Two power supplies in a machine's base must come out together for service, on one carrier that also bonds their cases to the floor and spreads their heat. Their protective earth is a wire from the floor's earth stud to the earth terminals of both. We need 300 a year.

Take the larger supply's centre as the datum, x to the right and y to the rear. It measures 115 x 215 mm, weighs 0.76 kg and has M4 threads below at (±25, ±75). The smaller is 97 x 99 mm, weighs 0.3 kg, is centred at (0, 190) and has M3 threads at 27.5 mm before and behind that. Five M3 standoffs hold the carrier 8 mm above an earthed steel floor, at (25, 124), (67, -60), (67, 220), (-65, -60) and (-65, 220). A bed covers everything left of x = 17, so a screwdriver reaches only the standoffs to the right of it. Relays begin at x = -112 and a side rail at x = 104.

A flat plate does this job, so I laser-cut it from 2 mm aluminium and leave it bare. A coating would insulate the supplies from the standoffs, though a layer that thin would hardly hold back their heat.

The outline is 144 x 363 mm with 4 mm corners, and takes in both cases and all five standoffs. Only the three standoffs on the right get screw holes. On the two under the bed the plate merely rests, so after three screws it slides to the right and tilts out.

Both supplies are screwed on from below. An M4 button head is 2.2 mm high, which leaves 5.8 mm to the floor. With 10.4 N spread over the 280 mm between the supports, the bare plate would sag less than 0.5 mm, and the cases stiffen it further.

The model, in CadQuery:

```python
"""Supply tray. Both supplies are screwed to it from below; it slides to the right and tilts out between bed and side rail.
In x and y the origin is the machine's: the larger supply's centre, the brief's datum, lies at (200, -140). Heights count from the tray's underside."""

from itertools import product as combinations
import cadquery as cq

CLEAR = {3: 3.4, 4: 4.5, 5: 5.5, 6: 6.6, 8: 9}
MOTOR_SUPPLY, MOTOR_SUPPLY_HOLES = (200, -140), list(combinations((-25, 25), (-75, 75)))
LOGIC_SUPPLY, LOGIC_SUPPLY_HOLES = (200, 50), [(0, -27.5), (0, 27.5)]
TRAY, TRAY_T = ((129, 273), (-255, 108)), 2
TRAY_SCREWS = [(225, -16), (267, -200), (267, 80)]


def shifted(points, shift):
    return [(x + shift[0], y + shift[1]) for x, y in points]


(x0, x1), (y0, y1) = TRAY

tray = (
    cq.Workplane("XY")
    .box(x1 - x0, y1 - y0, TRAY_T, centered=False)
    .translate((x0, y0, 0))
    .edges("|Z")
    .fillet(4)
)
tray = (
    tray.cut(
        cq.Workplane("XY")
        .pushPoints(shifted(MOTOR_SUPPLY_HOLES, MOTOR_SUPPLY))
        .circle(CLEAR[4] / 2)
        .extrude(TRAY_T)
    )
    .cut(
        cq.Workplane("XY")
        .pushPoints(shifted(LOGIC_SUPPLY_HOLES, LOGIC_SUPPLY) + TRAY_SCREWS)
        .circle(CLEAR[3] / 2)
        .extrude(TRAY_T)
    )
)

result = tray
```
